One of these ends each live cable of a 100 A busbar trunking and plugs into sprung contacts. The cable has 25 mm² of fine strands, to be crimped. The plug end must be a flat blade 4 mm thick and 15 mm wide; the contacts, 16.5 mm wide, bear on both faces 7.5 mm behind its tip. The other end lies in round seats of 11 mm, against a shoulder 47 mm behind the tip; the front seat ends 19.2 mm from that shoulder. An earthed steel wall runs parallel to the axis, 13.75 mm away on the side of one blade edge, and 5.5 mm of air must remain. The contacts must open easily as the blade enters. At eight a product, 40,000 are needed each year.

A barrel for strands at one end and a solid blade at the other can both come from one tube. Brass tube of 11 x 2 mm has a 7 mm bore for the cable. Pressed flat, it becomes 2 x 2 = 4 mm thick and, with its bore closed to a slit, π x 7 / 2 + 2 x 2 = 15.0 mm wide. No joint lies in the current path, and the section is about 57 mm² throughout: 1.8 A/mm² at 100 A.

The tube is annealed so that it flattens and crimps without cracking. The barrel stays round for 19.8 mm, which covers both seats. A 13.2 mm taper leads to the 14 mm blade.

Both faces are bevelled by 1 mm over the last 5.5 mm, so the contacts are lifted gradually and come to rest 2 mm past the bevel. Contact faces and bore are silvered.

The blade's edge stands 7.5 mm from the axis, which leaves 6.25 mm of air to the steel.

The tube gives no wider blade: one of 16.1 mm, 1.1 mm more, would take 61 mm² of brass.

CAD program (build123d, mm):

```python
"""Terminal. x runs along the axis from the cable end, at the shoulder, to the blade's tip at 47."""

from math import pi
from build123d import *

TUBE_D, TUBE_WALL, TUBE_L, BLADE_L = 11, 2, 47, 14
BARREL_L = TUBE_L - BLADE_L - 1.2 * TUBE_D
BLADE_T, BLADE_W = 2 * TUBE_WALL, pi * (TUBE_D - 2 * TUBE_WALL) / 2 + 2 * TUBE_WALL  # half the bore's girth and two walls
BEVEL, BEVEL_L = 1, 5.5


def across(x):
    """The plane across the run: sketch x is y, sketch y is z."""
    return Plane.YZ.offset(x)


def facing(y):
    """The plane along the axis, square to y: sketch x is x, sketch y is z."""
    return Plane.XZ.offset(-y)


flat = TUBE_L - BLADE_L
with BuildPart() as terminal:
    with BuildSketch(across(flat)):
        SlotOverall(BLADE_W, BLADE_T)
    extrude(amount=BLADE_L)
    for wall, mode in ((0, Mode.ADD), (TUBE_WALL, Mode.SUBTRACT)):
        with BuildSketch(across(BARREL_L)) as round_end:
            SlotOverall(TUBE_D - 2 * wall, TUBE_D - 2 * wall - 0.02)  # the blade's flats run out at the barrel
        with BuildSketch(across(flat)):
            SlotOverall(BLADE_W - 2 * wall, max(BLADE_T - 2 * wall, 0.1))
        loft(mode=mode)
        extrude(round_end.sketch, -BARREL_L, mode=mode)
    with BuildSketch(facing(0).shift_origin((TUBE_L, 0, 0))):  # lead-in
        Polygon((0, BLADE_T / 2 - BEVEL), (0, BLADE_T / 2 + BEVEL), (-2 * BEVEL_L, BLADE_T / 2 + BEVEL), align=None)
        mirror(about=Plane.XZ)
    extrude(amount=BLADE_W, both=True, mode=Mode.SUBTRACT)

result = terminal.part
```
